- Job: holds lights and bumper rubbers behind the end cover of a driverless vehicle. 400 a year.
- Datum: vehicle's centre line, floor, and the cover's flat inner face.
- It is screwed up against two arms at ±138 mm, undersides 33 high, with M5 at 48 and 74 mm behind the cover. The arms end 34 mm behind it.
- Two rubbers, 15 mm high with M6 studs, at ±200 mm and 57 high, must touch the cover. Each takes 400 N when the vehicle is pushed.
- Three light boards, 202 x 24 mm, stand in a row centred 93.5 high, each on two M3 screws 136 mm apart, 7 mm below its middle. Leads leave behind them.
- A lamp sits between the rubbers, on M3 screws at ±35 mm.
- Curved light carriers lap behind both ends, each on two M3 screws put in from behind, 284 and 299 mm from the centre line and 93.5 high; the cover starts to bend at ±310 mm.
- A scanner looks out above 116 high.
- A clip on the rail's back holds the lights' lead, on an M4 screw and nut 64 high and, seen from the cover, 80 mm left of the centre line.

The rubbers set the face: 15 mm high, they put it 15 mm behind the cover. From there the rail needs only a foot under the arms, so it is one angle folded from 3 mm 5052, 76 mm high and 71 deep.

A push of 400 N acts about 25 mm above the foot. If 100 mm of the upright shares that 10 N m, it sees some 67 MPa, well within this alloy.

In 3 mm an M3 thread has six turns, so boards and curved carriers screw straight in. Six 8 mm holes pass the leads. The rail is 612 mm long and ends just before the cover begins to bend; its top at 106 stays below the scanner's view. The foot's holes are 6 mm for M5, to let the rail settle on both arms.

CAD program (FreeCAD, mm):

```python
"""Light rail, as it stands at the vehicle's nose: x from the centre line, z up from the floor, y from the vehicle's middle. The cover's inner face is at y = -646."""

import math
import FreeCAD as App
import Part
from FreeCAD import Vector

LEFT, RIGHT = 1, -1
SIDES = (LEFT, RIGHT)
CLEARANCE = {3: 3.4, 4: 4.5, 5: 5.5, 6: 6.6, 8: 9, 10: 11}  # screw holes, ISO 273
STRIP_LOW = 86
STRIP_HIGH = 101
WEB = 6
FRAME_LOW = 27
FLOOR_TOP = FRAME_LOW + WEB
ARM_X = 138
RAIL_SCREW_YS = (572, 598)
RAIL_T, RAIL_BEND, RAIL_FACE, RAIL_HALF, RAIL_TOP, RAIL_FOOT = 3, 4, 631, 306, 106, 560
LIGHT_PITCH = 204
LIGHT_HOLES = 136
LIGHT_Z = (STRIP_LOW + STRIP_HIGH) / 2
LIGHT_PAD_X = 88
LIGHT_PAD_Y = -7
LIGHT_WAY = 8
CORNER_SCREW_XS = (284, 299)
LAMP_Z = 57
LAMP_PITCH = 70
BUMPER_X = 200
CLIP_AT = (-80, 74)
CLIP_ARM = 10


def both(points):
    """An outline from its right half."""
    return [*points, *[(-u, v) for u, v in reversed(points)]]


def face_holes(d, points):
    """Drills through the upright leg, at (x, z)."""
    return [Part.makeCylinder(d / 2, RAIL_T + 2, Vector(x, -RAIL_FACE - 1, z), Vector(0, 1, 0)) for x, z in points]


def angle_section(x, heel, legs, thick, bend):
    """Sheet folded square: its outer corner, and both legs with their signs."""
    (u, v), (a, b) = heel, legs
    i, j = math.copysign(1, a), math.copysign(1, b)
    root = (u + i * thick, v + j * thick)
    centre = (u + i * (bend + thick), v + j * (bend + thick))

    def mid(radius):
        r = radius * math.sqrt(0.5)
        return Vector(x, centre[0] - i * r, centre[1] - j * r)

    foot = [Vector(x, centre[0], v), Vector(x, u + a, v), Vector(x, u + a, root[1]), Vector(x, centre[0], root[1])]
    upright = [Vector(x, root[0], centre[1]), Vector(x, root[0], v + b), Vector(x, u, v + b), Vector(x, u, centre[1])]
    inner = Part.Arc(foot[-1], mid(bend), upright[0]).toShape()
    outer = Part.Arc(upright[-1], mid(bend + thick), foot[0]).toShape()
    edges = Part.makePolygon(foot).Edges + [inner] + Part.makePolygon(upright).Edges + [outer]
    return Part.Face(Part.Wire(edges))


LIGHT_XS = (-LIGHT_PITCH, 0, LIGHT_PITCH)
LIGHT_PADS = [(x + s * LIGHT_PAD_X, LIGHT_Z + LIGHT_PAD_Y) for x in LIGHT_XS for s in (-1, 1)]
LIGHT_WAYS = [(0, LIGHT_Z + LIGHT_PAD_Y), *LIGHT_PADS[1:-1]]  # the feed, then a link from board to board
CORNER_SCREWS = both([(x, LIGHT_Z) for x in CORNER_SCREW_XS])
LIGHT_SCREWS = [(x + s * LIGHT_HOLES / 2, LIGHT_Z + LIGHT_PAD_Y) for x in LIGHT_XS for s in SIDES]
CLIP_SCREW = (CLIP_AT[0], CLIP_AT[1] - CLIP_ARM)

low = FLOOR_TOP - RAIL_T
section = angle_section(-RAIL_HALF, (-RAIL_FACE, low), (RAIL_FACE - RAIL_FOOT, RAIL_TOP - low), RAIL_T, RAIL_BEND)
rail = section.extrude(Vector(2 * RAIL_HALF, 0, 0))

drills = [
    Part.makeCylinder((CLEARANCE[5] + 0.5) / 2, RAIL_T + 2, Vector(s * ARM_X, -y, low - 1))
    for s in SIDES for y in RAIL_SCREW_YS
]
drills += face_holes(3, LIGHT_SCREWS + CORNER_SCREWS)
drills += face_holes(CLEARANCE[6], both([(BUMPER_X, LAMP_Z)]))
drills += face_holes(CLEARANCE[4], [CLIP_SCREW])
drills += face_holes(CLEARANCE[3], both([(LAMP_PITCH / 2, LAMP_Z)]))
drills += face_holes(LIGHT_WAY, [(0, LAMP_Z), *LIGHT_WAYS])
rail = rail.cut(drills)

result = rail
Part.show(result)
```
